Along the outside of a robot's arm, a 21 mm cable bundle lies in an open trough and needs covering and holding. The arm offers four M8 threads on raised pads, 76 mm apart across the arm and 266 mm along it; the trough's floor lies 34 mm below the pads. The bundle enters and leaves rising outward at 15°. About 190 mm to each side of the middle it is gripped by a clamp, which hangs from the cover on two M5 screws 72 mm apart and stands 33 mm deep. Each clamp may be pulled with 100 N square to the cover. Spray, grit and the odd knock are normal. The yearly need is 1,500.

The cover doubles as the seat for both clamps, so its ends must follow the cables. I take a flat middle of 298 mm and two 60 mm ends bent outward by 15°. That lines the clamps up with the bundle, and lifts them some 11 mm further from the trough's floor, where a straight plate would leave 1 mm.

Laser-cut 2 mm DC01 with two shallow bends is enough. A pull of 100 N acts 59 mm beyond the M8 screws, whose holes leave 82 mm of width: 100 x 59 / (82 x 2² / 6) = 108 MPa.

The width of 100 mm gives the M8 holes, at 38 mm from the middle, 7.5 mm of edge. The end corners are cut back to 76 mm. Holes are 9 mm for the M8 and 5.5 mm for the clamps. Paint keeps off the rust.

The model, in build123d:

```python
"""Harness cover.

Drawn from the tip of one end: x runs along the cover, y = 0 is its centre line, and that end's underside lies on z = 0,
with z pointing away from the arm. The flat middle, which bears on the arm's pads, is therefore tilted by 15 degrees here.
COVER_MIDDLE and the second figure of each of the COVER_SCREWS are places along the arm, from its shoulder axis.
"""

import math
from collections import namedtuple
from build123d import *

Strip = namedtuple("Strip", "thickness legs angles outline holes windows")  # holes: (leg, along, across, diameter)


def corners(*points):
    """The outline through anticlockwise corners (u, v, radius)."""
    circles = []
    for before, (u, v, r), after in zip(points[-1:] + points, points, points[1:] + points[:1]):
        back, on = ((Vector(p[0], p[1]) - Vector(u, v)).normalized() for p in (before, after))
        centre = Vector(u, v) + (back + on) * (r / abs(back.cross(on).Z))
        circles.append((centre.X, centre.Y, math.copysign(r, on.cross(back).Z)))
    return circles


CLEAR = {3: 3.4, 4: 4.5, 5: 5.5, 6: 6.6, 8: 9, 10: 11, 12: 13, 16: 18}
SHEET_K = 0.38
CLAMP_PITCH = 72
COVER_MIDDLE = 397
COVER_SCREWS = [(x, z) for x in (-38, 38) for z in (264, 530)]
COVER_HALF = [(0, 0, -38, 2), (0, 10, -50, 2), (2, 50, -50, 2), (2, 60, -38, 2)]
HARNESS_COVER = Strip(2, (60, 298, 60), (15, 15), COVER_HALF + [(k, u, -v, r) for k, u, v, r in COVER_HALF[::-1]],
                      [(1, z - COVER_MIDDLE + 149, x, CLEAR[8]) for x, z in COVER_SCREWS] + [(k, u, s * CLAMP_PITCH / 2, CLEAR[5]) for k, u in ((0, 17), (2, 43)) for s in (-1, 1)], [])
SKETCH_PLANE = {"X": Plane.YZ, "Y": Plane.XZ, "Z": Plane.XY}


def spot(side, point, level):
    """The point at that level along the side's axis."""
    place = list(point[:2])
    place.insert("XYZ".index(side[-1]), level)
    return Vector(*place)


def belt(circles, inset=0.0):
    """Lines and arcs round the circles of an outline: (start, middle or None, end)."""
    circles = [(Vector(u, v), r - inset) for u, v, r in circles]
    normals = []
    for (a, ra), (b, rb) in zip(circles, circles[1:] + circles[:1]):
        normals.append(math.atan2((b - a).Y, (b - a).X) - math.acos((ra - rb) / (b - a).length))
    rim = lambda k, angle: circles[k][0] + Vector(math.cos(angle), math.sin(angle)) * circles[k][1]
    parts = []
    for k, (_, r) in enumerate(circles):
        turn = math.copysign((math.copysign(1, r) * (normals[k] - normals[k - 1])) % math.tau, r)
        parts.append((rim(k, normals[k - 1]), rim(k, normals[k - 1] + turn / 2), rim(k, normals[k])))
        parts.append((rim(k, normals[k]), None, rim((k + 1) % len(circles), normals[k])))
    return parts


def sketch(outline, axis="Z", level=0.0, inset=0.0):
    with BuildSketch(mode=Mode.PRIVATE) as drawn:
        with BuildLine():
            for start, middle, end in belt(outline, inset):
                Line(start, end) if middle is None else ThreePointArc(start, middle, end)
        make_face()
    return Pos(spot(axis, (0, 0), level)) * (SKETCH_PLANE[axis] * drawn.sketch.face())


def bend_allowance(strip, k):
    return math.radians(abs(strip.angles[k])) * strip.thickness * (1 + SHEET_K)


def unrolled(strip, leg, along):
    return along + sum(strip.legs[k] + bend_allowance(strip, k) for k in range(leg))


def leg_place(strip, leg):
    """Where a leg of a folded strip starts; bends have an inside radius of one thickness."""
    place = Location()
    for length, angle in zip(strip.legs[:leg], strip.angles):
        centre = strip.thickness * (2 if angle > 0 else -1)
        place *= Pos(length, 0, centre) * Rot(0, -angle, 0) * Pos(0, 0, -centre)
    return place


def blank(strip):
    def shape(points):
        points = [(unrolled(strip, leg, along), across, r) for leg, along, across, r in points]
        anticlockwise = sum(a[0] * b[1] - a[1] * b[0] for a, b in zip(points, points[1:] + points[:1])) > 0
        return sketch(corners(*points[:: 1 if anticlockwise else -1]))

    with BuildSketch() as flat:
        add(shape(strip.outline))
        for window in strip.windows:
            add(shape(window), mode=Mode.SUBTRACT)
        for leg, along, across, d in strip.holes:
            with Locations((unrolled(strip, leg, along), across)):
                Circle(d / 2, mode=Mode.SUBTRACT)
    return flat.sketch.face()


def folded(strip):
    flat = Solid.extrude(blank(strip), (0, 0, strip.thickness))
    with BuildPart(mode=Mode.PRIVATE) as part:
        for k, length in enumerate(strip.legs):
            leg = (Pos(-unrolled(strip, k, 0), 0, 0) * flat) & Solid.make_box(length, 800, 10, Plane((0, -400, -1)))
            add(leg_place(strip, k) * leg)
            if k < len(strip.angles):
                up = strip.angles[k] > 0
                hinge = Axis((length, 0, strip.thickness * (2 if up else -1)), (0, -1 if up else 1, 0))
                add([leg_place(strip, k) * Solid.revolve(face, abs(strip.angles[k]), hinge) for face in leg.faces().group_by(Axis.X)[-1]])
    return part.part


with BuildPart() as cover:
    add(folded(HARNESS_COVER))

result = cover.part
```
